Quantity first: 144 a year, twelve per vehicle. The part ties a 4 mm steel bumper strip to the floor plate of a vehicle's nose, and the bumper must be removable from below.

Datum: the bumper's inner face (y = 0, inwards) and its lower edge (z = 0). The floor plate's underside is at z = 5, its edge at y = 2, and it has an M6 thread at y = 30. The bumper is 52 high.

Nothing but a screw head may hang below z = 0, because of ground clearance. Along the bumper there are 80 mm of room, and inwards 60. At the four places on the vehicle's sides, though, the bumper starts to bend inwards 20.7 mm to one side of the thread.

A trolley may push inwards at the bumper's top edge with 500 N on one of these. Fitters handle the part and reach past it.

The gap between the bumper's lower edge and the floor plate is exactly 5 mm, so a flat 5 mm plate fills it and stays level with the edge. It is laser cut from S355 and welded to the bumper along one 40 mm side.

The push acts 49.5 mm above the plate's middle: 500 x 49.5 / (40 x 5² / 6) = 149 MPa in the plate behind its weld, well under the 355 of S355. The screw, 28 mm in from the floor plate's edge, holds against it with about 0.9 kN.

A bead on top would have only 2 mm before it met the floor plate's edge, and underneath none may hang down. So the lower edge of the welded side is ground off by 4 x 45° before welding, and the groove is filled from below and dressed flush. The weld is 4 deep and bears 500 x 50 / (40 x 4² / 6) = 234 MPa, still under 355.

The plate is 45 long. Its 6.6 hole at y = 30 takes an M6 screw from below, with 0.3 of play all round. That is too little for the welding errors of a strip whose screws lie up to 1532 apart, so the plates are first screwed to the floor plate, and the bumper is welded to them there. The two free corners are cut off by 8, and the small size lets the whole batch be tumbled smooth.

The model, in CadQuery:

```python
"""Bumper lug."""

import cadquery as cq

CLEAR = {3: 3.4, 4: 4.5, 5: 5.5, 6: 6.6, 8: 9, 10: 11, 12: 13.5, 16: 17.5}  # ISO 273 clearance holes
BUMPER_LUG_T = 5
BUMPER_LUG_W = 40
BUMPER_LUG_L = 45
BUMPER_LUG_BEVEL = 4  # under the welded side: the groove is filled from below and dressed flush
BUMPER_SCREW_IN = 30

result = (
    cq.Workplane("XY")
    .box(BUMPER_LUG_W, BUMPER_LUG_L, BUMPER_LUG_T, centered=(True, False, False))
    .edges("|Z and >Y")
    .chamfer(8)
    .edges("|X and <Y and <Z")
    .chamfer(BUMPER_LUG_BEVEL)
    .cut(
        cq.Workplane("XY")
        .center(0, BUMPER_SCREW_IN)
        .circle(CLEAR[6] / 2)
        .extrude(BUMPER_LUG_T)
    )
)
```
